We need a cover for the opening in the steel deck between the breaker room and the cable room of a switchgear panel. With the breaker out, a cable jointer takes it off to get headroom, and afterwards it must again be an earthed metal barrier.

Datum: centre of the opening, top of the deck. The opening is 310 mm wide (x) and 440 mm long (y), with 10 mm corners, in 3 mm sheet. The deck has M6 threads at x ±170, y ±220. Parts of the truck pass 20 mm above the deck. Other fittings leave 190 mm to each side of the centre and 280 mm fore and aft.

An arc in the cable room may press on it from below with 25 kPa. It may bend, but must stay on. Indoor air, some condensation. 2,000 a year.

The hatch has to close a hole, conduct to earth and come off with one spanner. A flat plate does that: 3 mm galvanised DX51D, laser cut, with no bends and no paint to spoil the contact with the deck.

It measures 370 x 500 mm, so it laps the opening by 30 mm all round. Four 6.6 mm holes match the deck's threads.

The arc lifts it with 25 kPa x 0.31 x 0.44 m = 3.4 kN, or 0.85 kN a bolt, which M6 bears easily. The sheet itself will bulge between the bolts, as the brief allows. Plate and flanged bolt heads stand about 10 mm above the deck, half of the height that the truck leaves free. Corners of 10 mm spare the jointer's hands.

CAD program (CadQuery, mm):

```python
"""Deck hatch. With the truck out, it unbolts to give the cable jointer headroom.

Drawn in the panel's place, from its centre line, front and floor: the brief's datum lies at (0, 430, 907)."""

import cadquery as cq

PLATE = 3
DECK_Z = 904
DECK_TOP = DECK_Z + PLATE
HATCHES, HATCH_LAP = {"deck": (310, 440, 430, 2), "busbar": (190, 700, 1830, 4)}, 30  # width, length and middle of the openings in the partitions, and bolts a side
CLEARANCE = {3: 3.4, 4: 4.5, 5: 5.5, 6: 6.6, 8: 9, 10: 11, 12: 13.5, 16: 17.5}

name = "deck"
face = DECK_TOP

w, h, middle, count = HATCHES[name]
cover = (
    cq.Workplane("XY", origin=(0, middle, face))
    .rect(w + 2 * HATCH_LAP, h + 2 * HATCH_LAP)
    .extrude(PLATE)
    .edges("|Z")
    .fillet(10)
    .faces(">Z")
    .workplane()
    .rarray(w + HATCH_LAP, h / (count - 1), 2, count)
    .hole(CLEARANCE[6])
)

result = cover
```
